We want a coloured badge and belt across a toy robot's chest, as its main decoration. Heights are from the floor with the robot standing.

The chest is a white ABS wall, 1.5 mm thick, curved to a 130 mm radius about an upright axis. Between heights 97 and 108 it is 49 to 50 mm wide. It has two 2.6 mm through holes on the centre line, at 92 and 114 mm. A spring moves 2.5 mm behind the chest's outer face, so nothing may touch it.

When the robot folds into a train, the chest lies face down over a platform. The gap there is 5.4 mm at height 104 and 3.4 mm at height 118. More than 10 mm to either side of the centre line the robot's feet stand above the platform, and leave only 3.1 mm and 2.0 mm at these heights. Near its top the badge also swings through a notch 24 mm wide. Keep between heights 75 and 129.

It carries no load but will be picked at by children, so it must not come off. 100,000 a year.

A separate blue ABS moulding gives a crisp colour edge without painting. Its back follows the chest's curve with 0.03 mm left for glue, and ABS bonds well to ABS.

Two pegs, 2.5 mm across and 1.9 mm long, set its position and angle. They pass the wall by 0.4 mm and stay clear of the spring.

The folded gap sets the relief. The round buckle, at height 104.5, is the highest point at 4.2 mm. The shield above it, where the gap is narrowest, stands only 2.8 mm proud, or 3.1 mm at a small diamond in its middle. The shield is 18.6 mm wide at most, so it enters the notch with 2.7 mm on each side.

The belt is 1.3 mm thick, so it clears the feet by 1.7 mm, and spreads to 49 mm, which adds glued area and leaves a low edge that is hard to pick at. A rim round the shield, bolts and belt grooves are cut straight from the front, so the mould needs no slides.

A solid buckle would be up to 4.2 mm thick beside the 1.3 mm belt, and its face would be liable to sink as it cools. So it has a round recess in its back, 10.4 mm across and 1.8 mm deep, which leaves 1.3 to 2.4 mm of wall in front of it and a rim 1.4 to 1.5 mm wide round it, and needs no slide. The recess takes 85 mm² from a glued back of some 720 mm², but none from its outer edge, where children pick.

CAD program (FreeCAD, mm):

```python
"""Breastplate."""

import math
import FreeCAD as App
import Part
from FreeCAD import Vector

CHEST_Y = -9.5
CHEST_R = 130
BUCKLE_Z, BREAST_PEGS = 104.5, [92, 114]


def polar(centre, radius, angle):
    return (centre[0] + radius * math.cos(math.radians(angle)), centre[1] + radius * math.sin(math.radians(angle)))


def spot(point, at):
    return Vector(point[0], at, point[1])


def outline(points, at, grow=0.0):
    """A closed wire through corners (u, v) or (u, v, radius), offset outward by grow."""
    flat = [Vector(p[0], p[1], 0) for p in points]
    sense = math.copysign(1, sum(a.cross(b).z for a, b in zip(flat, flat[1:] + flat[:1])))
    corners = []
    for k, corner in enumerate(flat):
        come = (corner - flat[k - 1]).normalize()
        go = (flat[(k + 1) % len(flat)] - corner).normalize()
        bend = math.atan2(come.cross(go).z, come.dot(go))
        out = Vector((come + go).y, -(come + go).x, 0).normalize() * sense
        p = corner + out * (grow / math.cos(bend / 2))
        if len(points[k]) == 2:
            corners.append([p])
            continue
        convex = math.copysign(1, bend * sense)
        radius = points[k][2] + grow * convex
        lead = radius * math.tan(abs(bend) / 2)
        corners.append([p - come * lead, p - out * (convex * radius * (1 / math.cos(bend / 2) - 1)), p + go * lead])
    corners = [[spot((p.x, p.y), at) for p in c] for c in corners]
    edges = []
    for this, after in zip(corners, corners[1:] + corners[:1]):
        if len(this) == 3:
            edges.append(Part.Arc(*this).toShape())
        if (after[0] - this[-1]).Length > 1e-5:
            edges.append(Part.LineSegment(this[-1], after[0]).toShape())
    return Part.Wire(edges)


def pad(points, start, end, draft=0.7, grow=0.0):
    """An extruded sketch that narrows from start to end by its draft."""
    if not draft:
        return Part.Face(outline(points, start, grow)).extrude(Vector(0, end - start, 0))
    inset = abs(end - start) * math.tan(math.radians(draft))
    return Part.makeLoft([outline(points, start, grow), outline(points, end, grow - inset)], True, True)


def boss(centre, d, start, end, draft=0.7):
    """A round pad, d across at its start."""
    long = abs(end - start)
    return Part.makeCone(d / 2, d / 2 - long * math.tan(math.radians(draft)), long, spot(centre, start), Vector(0, end - start, 0))


def turned(centre, profile):
    """A revolved sketch of (radius, place along the axis)."""
    points = [spot((centre[0] + r, centre[1]), at) for r, at in profile]
    wire = Part.makePolygon(points + points[:1])
    return Part.Face(wire).revolve(spot(centre, 0), Vector(0, 1, 0), 360)


def rect(u0, u1, v0, v1):
    return [(u0, v0), (u1, v0), (u1, v1), (u0, v1)]


def both(points):
    """The whole of an outline that is given for u >= 0."""
    return [*points, *((-p[0], *p[1:]) for p in points[::-1] if p[0])]


def strip(path, wide):
    """The outline of a bar with round ends along a path."""
    half, flat, sides = wide / 2, [Vector(p[0], p[1], 0) for p in path], ([], [])
    directions = [(b - a).normalize() for a, b in zip(flat, flat[1:])]
    for k, point in enumerate(flat):
        ways = directions[max(k - 1, 0):k + 1]
        come, go = ways[0], ways[-1]
        across = Vector(-(come + go).y, (come + go).x, 0).normalize() * (half / math.sqrt((1 + come.dot(go)) / 2))
        p = point + go * (half * ((k == len(flat) - 1) - (k == 0)))
        for side, sign in zip(sides, (1, -1)):
            radius = half if len(ways) == 1 else 3 * half if come.cross(go).z * sign < 0 else half
            side.append((p.x + sign * across.x, p.y + sign * across.y, radius))
    return sides[0] + sides[1][::-1]


def pair(*solids):
    """The solids and their mirror images on the other side."""
    return [*solids, *(s.mirror(Vector(0, 0, 0), Vector(1, 0, 0)) for s in solids)]


def crown(rise, z0=20, z1=135):
    """All that lies behind the torso's curved front, raised by rise."""
    a, b, c = (Vector(*polar((0, CHEST_Y + CHEST_R), CHEST_R + rise, turn), z0) for turn in (-105, -90, -75))
    corners = [c, Vector(c.x, 12, z0), Vector(a.x, 12, z0), a]
    wire = Part.Wire([Part.Arc(a, b, c).toShape(), *Part.makePolygon(corners).Edges])
    return Part.Face(wire).extrude(Vector(0, 0, z1 - z0))


shield = both([(4.6, 99), (9, 107, 4), (9.3, 116, 20), (8.2, 126, 2.5)])
belt = both([(0, 97.5), (5, 98.6), (14, 102.4, 20), (24.6, 102.6), (24.6, 108), (20, 106.6), (13, 105.6, 20), (4, 102)])

plate = pad(belt, CHEST_Y + 3, CHEST_Y - 2, 0).common(crown(1.3))
grooves = [strip([(8, 102), (13.4, 104), (19, 104.5)], 0.9), rect(20.2, 20.8, 102, 108)]
plate = plate.cut(pair(*(pad(groove, CHEST_Y + 3, CHEST_Y - 2, 0).cut(crown(0.95)) for groove in grooves)))
plate = plate.fuse(pad(shield, CHEST_Y + 1, CHEST_Y - 2.8, 6))
plate = plate.cut(pad(shield, CHEST_Y - 3, CHEST_Y - 2.45, 0, -1.4))  # a rim stands round the shield
plate = plate.fuse(pad(both([(1.2, 79.5, 0.8), (4.4, 90, 10), (5.2, 100)]), CHEST_Y + 1, CHEST_Y - 2.1, 12))  # tassel
plate = plate.fuse(turned((0, BUCKLE_Z), [(r, CHEST_Y - h) for r, h in ((0, -1), (6.8, -1), (6.5, 3.2), (5.3, 3.6), (4.8, 3.1), (4, 3.1), (3.6, 3.9), (2.6, 3.9), (2.3, 3.5), (1.2, 4.1), (0, 4.2))]))
plate = plate.fuse(pad(both([(0, 111.8), (1.4, 113.4), (0, 115)]), CHEST_Y - 2.3, CHEST_Y - 3.1, 20))
bolts = [[(6.4, 123.6), (3.9, 119.6), (2.9, 120), (1.7, 116), (3.5, 118.4), (4.6, 118)], [(7.4, 117.2), (6, 115), (5, 115.9), (3.3, 112), (5.2, 114), (6.4, 113.2)]]
plate = plate.cut(pair(*(pad(b, CHEST_Y - 3, CHEST_Y - 2.1, 0) for b in bolts)))
plate = plate.cut([pad(both([(0, z), (1.9, z + 1.7), (1.9, z + 2.4), (0, z + 0.8)]), CHEST_Y - 3, CHEST_Y - 1.8, 0) for z in (84.5, 88.5, 92.5)])
plate = plate.cut(crown(0.03))
plate = plate.cut(boss((0, BUCKLE_Z), 10.4, CHEST_Y + 0.5, CHEST_Y - 1.8))  # the buckle is hollow behind, so that its face doesn't sink
plate = plate.fuse([boss((0, z), 2.5, CHEST_Y - 0.5, CHEST_Y + 1.9) for z in BREAST_PEGS])

result = plate.removeSplitter()
Part.show(result)
```
